A bimetal switch that opens at 120 °C must sense overload in a braking resistor by the radiation of its hot grids, which shines forward through a window in a steel wall; this part collects that heat and carries the switch. From the midpoint between two M3 threads in the wall, the threads are at ±50 mm sideways, and the window is centred, 40 mm wide, from 8 mm below to 42 mm above. Ceramic spacers hold the part 5 mm in front of the wall, the switch's metal flange has two M3 holes 24 mm apart and needs an earth, and a terminal block begins 60 mm to the left. The switch should stay closed at 6.9 kW in air of 50 °C and open before 10 kW in air from 0 to 50 °C, with a setting that a heat run can adjust; we build 1,000 a year.

To follow the load, the part must warm quickly and pass its heat sideways to the switch. Aluminium sheet 0.5 mm thick does both: it weighs about 8.4 g and stores only some 7.6 J/K. Matt black paint on the rear takes up the radiation. The front must be masked from the paint, so that the switch seats on metal and is earthed through the vane and its screws.

The vane is 110 x 50 mm, wide enough to reach both wall threads yet 5 mm clear of the terminal block. At mid-setting it covers 33 mm of the window's height. Upright slots, 20 x 3.4 mm, let it slide 8 mm either way, which changes that to between 25 and 41 mm and so sets the heat it receives.

Two 5 mm lips stiffen the thin sheet. They turn forward, since there is only 5 mm behind. Laser and press brake suit 1,000 a year.

I estimate a peak of 114 °C on full duty in 50 °C air, which a heat run must confirm. In air at 0 °C it would open only near 12.4 kW, so that target is missed. At 10 kW the vane would reach only some 120 x 10 / 12.4 = 97 °C there. Sliding it up can't cure this: 120 / 97 = 1.24 times the rise would mean 50 + 1.24 x 64 = 129 °C on full duty in 50 °C air, and the switch would open. Before each resistor goes into service, its drive must therefore be set to trip at a mean braking power of 8.5 kW as well, which covers cold air.

CAD program (OpenSCAD, mm):

```openscad
// Switch vane. The origin is the middle of its rear face, at mid-setting 5 mm in front of
// the midpoint between the wall's threads; y points up and z forward, away from the wall.

$fn = 96;

CLEAR_3 = 3.4;
VANE_W = 110;
VANE_FLAT = 48;
VANE_T = 0.5;
VANE_LIP = 5;
VANE_SCREW_X = 50;
VANE_SLOT = 20;  // sliding it 8 down or up sets the mean rise over the inlet air, at 6.9 kW, from 54 to 63 K
SWITCH_PITCH = 24;
eps = 0.01;

// Section of a bend and its straight leg, rising from a sheet's edge at the origin.
module flange(leg, t) {
    step = 90 / 24;
    translate([0, 2 * t])
        polygon(concat(
            [for (i = [0:24]) 2 * t * [cos(i * step - 90), sin(i * step - 90)]],
            [[2 * t, leg], [t, leg]],
            [for (i = [0:24]) t * [cos(-i * step), sin(-i * step)]]
        ));
}

module vane_section() {
    translate([-VANE_FLAT / 2, 0])
        square([VANE_FLAT, VANE_T]);
    for (side = [0, 1])
        mirror([side, 0])
            translate([VANE_FLAT / 2, 0])
                flange(VANE_LIP - 2 * VANE_T, VANE_T);
}

module slot(length, width) {
    hull()
        for (side = [-1, 1])
            translate([0, side * (length - width) / 2])
                circle(d = width);
}

difference() {
    rotate([90, 0, 90])
        linear_extrude(VANE_W, center = true)
            vane_section();

    translate([0, 0, -eps])
        linear_extrude(VANE_T + 2 * eps)
            for (side = [-1, 1]) {
                translate([side * VANE_SCREW_X, 0])
                    slot(VANE_SLOT, CLEAR_3);
                translate([side * SWITCH_PITCH / 2, 0])
                    circle(d = CLEAR_3);
            }
}
```
